Design one half of a toy robot's bent upper arm. It is split in the plane of its bend, and the same piece must serve left and right arms (400,000 a year).

The datum is the corner where the two end axes meet, 78.5 degrees between their directions.

- Shoulder end: the wall's outer face is 10.5 mm from the corner; wall 2.2 mm. Opening: hexagon, corner radius 7.7, corners at 0 and 180 degrees and 41 either side of 180 and 0, counted from the bend plane.
- Forearm end: face 10.7 mm from the corner; wall 2 mm. Opening: corner radius 6.7, corners at 0, 90, 180 and 270, and 11.7 degrees either side of 0 and 180.
- Both neighbours are split shells that close round the arm. Neither end may turn or pull out.
- The other half has a 2.5 mm peg, 4 mm long, at the bend's middle.
- Worst load, shared by both halves: 30 N sideways at a hand 90 mm below the corner.

The sideways push bends the shoulder end with 30 N × 92 mm = 2.8 N m, so both ends need positive keys. I mould the half in ABS as a shell with a 1.6 mm wall. Its outer radius tapers from 11.2 mm at the shoulder to 9.2 mm.

Each end has a keyed neck and behind it a flange 2.4 mm thick, of 9.4 and 8.2 mm radius. The neighbours close round the neck, so the flange cannot pull out and the key cannot turn. Each key has corners on this part's own split and on the neighbour's, so all the parts leave their moulds. The keys are symmetrical, so one piece fits both arms.

A 0.9 mm web across the middle of the bend stiffens the open shell. It meets a 4.8 mm boss with a 2.65 mm blind hole for the peg. The peg locates the halves while solvent cement sets, but being round it lets them turn: 1 degree puts the two halves of the shoulder end's neck 0.16 mm out of line, and the key has only about 0.1 mm of play. A nest must therefore hold both outlines in line until the cement has set. No screw shows.

CAD program (CadQuery, mm):

```python
"""Upper arm socket half."""

import math
import cadquery as cq

BOTH = (-1, 1)
SEAM = (0.6, 0, 0.8)  # a round feature along y begins clear of the middle plane
RIB_DRAFT = math.tan(math.radians(0.6))
UPPER_DROOP = 18  # the upper arm's slope below level
ARM_BEND = 40  # the forearm's angle forward of hanging, with the shoulder upright
TOE_IN = 2.2
ELBOW_LEG = 10.5  # from that corner to the cuff, which is the shoulder's end at this arm, and to the forearm
ELBOW_R = (11.2, 9.2, 9.2)  # at the cuff, midway and at the forearm
ELBOW_KEYS = ((7.6, 9.4, 6.6), (6.6, 8.2, 6.4))  # at the cuff and at the forearm: the key's corner radius, flange radius, bore
ELBOW_CONES = ((0.2, 0.25), (0.4, 0.5))  # its end faces: rise in the middle, fall at the rim; the second clears the forearm's gates
ELBOW_NECK = 2.65
ELBOW_FLANGE = 2.4
ELBOW_WALL = 1.6
ARM_END = 1.45  # the end walls of cuff and upper arm are so many times as thick as their skin
ARM_WEB = 0.9  # webs box in the open half shells: their thickness at the parting
ELBOW_PEG = (2.5, 0.15, 4, 4.8)  # locates the two halves: diameter, play, length, boss


def turned(profile, plane):
    """A profile of radius and height, turned about the plane's normal."""
    solid = cq.Workplane("XZ").polyline(profile).close().revolve(360, (0, 0), (0, 1))
    return cq.Workplane(obj=solid.val().moved(plane.location))


def key_section(radius, roll, plane, length):
    """A polygon prism whose corners lie on the partings of both the plug and its socket."""
    angles = sorted({a % 360 for k in (0, 180) for a in (k, k + roll, k - roll, *((k + 90,) if roll < 30 else ()))})
    points = [(radius * math.sin(math.radians(a)), radius * math.cos(math.radians(a))) for a in angles]
    return cq.Workplane(plane).polyline(points).close().extrude(length)


UPPER_WAY = cq.Vector(math.cos(math.radians(UPPER_DROOP)), 0, -math.sin(math.radians(UPPER_DROOP)))
FOREARM_TURN = cq.Plane(cq.Location((0, 0, 0), (1, 0, 0), -ARM_BEND) * cq.Location((0, 0, 0), (0, 1, 0), TOE_IN))
FOREARM_WAY = FOREARM_TURN.zDir * -1
ELBOW_ANGLE = math.degrees(UPPER_WAY.getAngle(FOREARM_WAY))

# The upper arm lies in the plane of its two ends, with -z along the forearm.
ELBOW_PLACE = cq.Plane((0, 0, 0), UPPER_WAY - FOREARM_WAY * UPPER_WAY.dot(FOREARM_WAY), FOREARM_WAY * -1)
ROLLS = [min(a, 180 - a) for a in (math.degrees(ELBOW_PLACE.yDir.getAngle(y)) for y in (cq.Vector(0, 1, 0), FOREARM_TURN.yDir))]


def elbow_plane(t):
    """Square to the upper arm's curved axis, from the cuff (0) to the forearm (1)."""
    radius, angle = ELBOW_LEG / math.tan(math.radians(ELBOW_ANGLE / 2)), math.radians(ELBOW_ANGLE) * (1 - t)
    return cq.Plane((radius * (math.cos(angle) - 1), 0, radius * math.sin(angle) - ELBOW_LEG), (0, -1, 0),
                    (math.sin(angle), 0, -math.cos(angle)))


def elbow_form(off=0):
    """The upper arm's bend between two faintly conical ends."""
    a, b, c = ELBOW_R
    steps = [-0.06 + 1.12 * k / 6 for k in range(7)]
    sections = [cq.Workplane(elbow_plane(t)).circle(a + (4 * b - 3 * a - c) * t + 2 * (a + c - 2 * b) * t * t + off).val()
                for t in steps]
    bend = cq.Workplane(obj=cq.Solid.makeLoft(sections))
    end = off * ARM_END
    for t, (way, (peak, fall)) in enumerate(zip(BOTH, ELBOW_CONES)):
        bend = bend.cut(turned(((0, way * (end + peak)), (12.5, way * (end - fall)), (12.5, way * 3), (0, way * 3)),
                               elbow_plane(t)))
    return bend


def elbow_key(end):
    """The keyed neck at the cuff (0) or at the forearm (1), in the upper arm's own place."""
    plane = elbow_plane(end)
    way = 1 if end else -1
    return key_section(ELBOW_KEYS[end][0], ROLLS[end],
                       cq.Plane(plane.origin - plane.zDir * (way * 0.5), plane.xDir, plane.zDir * way), ELBOW_NECK + 0.7)


def elbow_bore(end):
    way = 1 if end else -1
    r = ELBOW_KEYS[end][2] / 2
    return turned(((0, -3 * way), (r, -3 * way), (r, 6 * way), (0, 6 * way)), elbow_plane(end))


peg_d, play, long, boss = ELBOW_PEG
across = elbow_plane(0.5)
middle = across.origin
parting = cq.Plane(middle, SEAM, (0, 1, 0))

half = elbow_form()
for end, way in ((0, -1), (1, 1)):
    r, near = ELBOW_KEYS[end][1], ELBOW_NECK
    flange = turned(((0, way * (near - 0.2)), (r, way * near), (r, way * (near + ELBOW_FLANGE)),
                     (0, way * (near + ELBOW_FLANGE + 0.2))), elbow_plane(end))
    half = half.union(elbow_key(end)).union(flange)

half = (
    half.cut(elbow_form(-ELBOW_WALL))
    .cut(elbow_bore(0))
    .cut(elbow_bore(1))
    .cut(cq.Workplane("XY").box(100, 50, 100).translate((0, -25, 0)))
)

# the boss and the web widen away from the parting
spread = RIB_DRAFT * 12
web = (
    cq.Workplane(cq.Plane(middle, across.zDir, (0, 1, 0)))
    .rect(ARM_WEB, 24)
    .workplane(offset=12)
    .rect(ARM_WEB + 2 * spread, 24 + 2 * spread)
    .loft(ruled=True)
)
post = cq.Workplane(obj=cq.Solid.makeCone(boss / 2, boss / 2 + spread, 12).moved(parting.location))
half = half.union(post.union(web).intersect(elbow_form(-ELBOW_WALL / 2)))

peg_hole = cq.Workplane(parting).workplane(offset=-1).circle((peg_d + play) / 2).extrude(long + 3.5)
result = half.cut(peg_hole)
```
